- The handle of a pluggable module: swung 90 degrees from upright to forward, it works the latch, then serves for pulling.
- Datum: the pivot axis, on the module's middle.
- Bearings: two grooves 0.9 mm high, 2.85 to 5.6 mm either side of the middle.
- Nose: front face 1.85 mm ahead of the pivot, top 10.2 mm above, 13.7 mm wide. The fibre port reaches 5.93 mm from the middle and must stay clear when shut.
- Latch slider: an upright face 1.0 mm wide, 0.4 to 1.7 mm below the pivot and 0.3 mm ahead of it. Push it back 1.9 mm against its spring's 1.4 to 3.0 N, with 5 N left to free the module's latch.
- Open stop: cheeks 0.42 mm behind the pivot, out to 6.7 mm from the middle.
- Detent: two round nubs on the nose's top, 0.6 mm high, 0.3 mm ahead of the pivot and 4.5 mm either side of the middle. The grip, 2.0 mm thick, clicks over them.
- A grip tube, 11 mm long with 1.0 mm bore, is centred 11.4 mm above the pivot and 0.8 mm behind it.
- Pull: 20 N at the grip.
- 200,000 a year.

One length of 0.8 mm stainless spring wire can be bearing, crank and handle at once. A CNC wire former makes it with a single bend radius of 0.9 mm.

The crank in the lower bar has 1.4 mm of throw and leans 30 degrees forward when shut. A quarter turn then moves the slider 1.4 x (sin 30 + sin 60) = 1.91 mm.

The legs stand 6.45 mm from the middle. That keeps them 0.12 mm clear of the port and flush with the nose's sides. They lie on its front face, which stops the handle when shut.

The ends meet inside the grip, 3.4 mm off the middle: the tube slides on the long end, then the short end springs in.

Opened, the grip's line lies 3.05 mm from the legs, so a 20 N pull bends each by 10 x 3.05 N·mm. On a section modulus of 0.050 mm³ that is 610 MPa. Bending beside the grip adds to it, so the pull still needs a test.

To click over the nubs the grip must rise 0.38 mm. Play in its bore and in the grooves gives 0.15 mm. The legs bend for the other 0.23 mm, which takes about 10 N each, as much as the pull.

The model, in OpenSCAD:

```openscad
// Bail.

$fn = 96;

FRONT = -16.3;
PIVOT_X = -14.45;
WIRE_D = 0.8;
WIRE_R = 0.9;
LEG_Y = 6.45;
KNEE_Z = 10.6;
GRIP_X = 0.8;
GRIP_Z = 11.4;
LEG_X = FRONT - PIVOT_X - WIRE_D / 2;
JOINT_Y = -3.4;  // where the wire's ends meet inside the grip
JOINT_GAP = 0.2;
CRANK_R = 1.4;
CRANK_LEAN = 30;
CRANK_W = 1.8;
CRANK_SLOPE = 50;

function unit(v) = v / norm(v);

// The wire's corners, from one end inside the grip round to the other.
function bail_corners() =
    let (
        crank_x = -CRANK_R * sin(CRANK_LEAN),
        crank_z = -CRANK_R * cos(CRANK_LEAN),
        half = [
            [GRIP_X, LEG_Y, GRIP_Z],
            [LEG_X, LEG_Y, KNEE_Z],
            [LEG_X, LEG_Y, 0],
            [0, LEG_Y, 0],
            [0, CRANK_W / 2 + CRANK_R / tan(CRANK_SLOPE), 0],
            [crank_x, CRANK_W / 2, crank_z]
        ]
    )
    [
        [GRIP_X, JOINT_Y + JOINT_GAP / 2, GRIP_Z],
        each half,
        for (i = [len(half) - 1 : -1 : 0]) [half[i].x, -half[i].y, half[i].z],
        [GRIP_X, JOINT_Y - JOINT_GAP / 2, GRIP_Z]
    ];

// Stations [point, tangent] along the corners c, each bent to radius r.
function bent_path(c, r) =
    let (last = len(c) - 1)
    [
        [c[0], unit(c[1] - c[0])],
        for (i = [1 : last - 1])
            let (
                a = unit(c[i] - c[i - 1]),
                b = unit(c[i + 1] - c[i]),
                turn = acos(a * b),
                inward = unit(b - (a * b) * a),
                start = c[i] - r * tan(turn / 2) * a,
                steps = ceil(turn * $fn / 360)
            )
            for (k = [0 : steps])
                let (t = turn * k / steps)
                [
                    start + r * sin(t) * a + r * (1 - cos(t)) * inward,
                    cos(t) * a + sin(t) * inward
                ],
        [c[last], unit(c[last] - c[last - 1])]
    ];

// The part of u that is square to the tangent t, at unit length.
function square_to(u, t) = unit(u - (u * t) * t);

// Round wire of diameter d along the stations of a path; up is square to its start.
module wire(path, d, up) {
    n = $fn;
    count = len(path);
    normals = [
        for (i = 0, u = up;
             i < count;
             i = i + 1, u = i < count ? square_to(u, path[i][1]) : u)
            u
    ];
    points = [
        for (i = [0 : count - 1])
            let (u = normals[i], v = cross(path[i][1], u))
            for (j = [0 : n - 1])
                path[i][0] + d / 2 * (cos(360 * j / n) * u + sin(360 * j / n) * v)
    ];
    sides = [
        for (i = [0 : count - 2], j = [0 : n - 1])
            let (
                a = i * n + j,
                b = i * n + (j + 1) % n
            )
            each [[b, a, a + n], [b, a + n, b + n]]
    ];
    polyhedron(
        points = points,
        faces = [
            [for (j = [0 : n - 1]) j],
            each sides,
            [for (j = [n - 1 : -1 : 0]) (count - 1) * n + j]
        ],
        convexity = 6
    );
}

module bail() {
    wire(bent_path(bail_corners(), WIRE_R), WIRE_D, [0, 0, 1]);
}

bail();
```
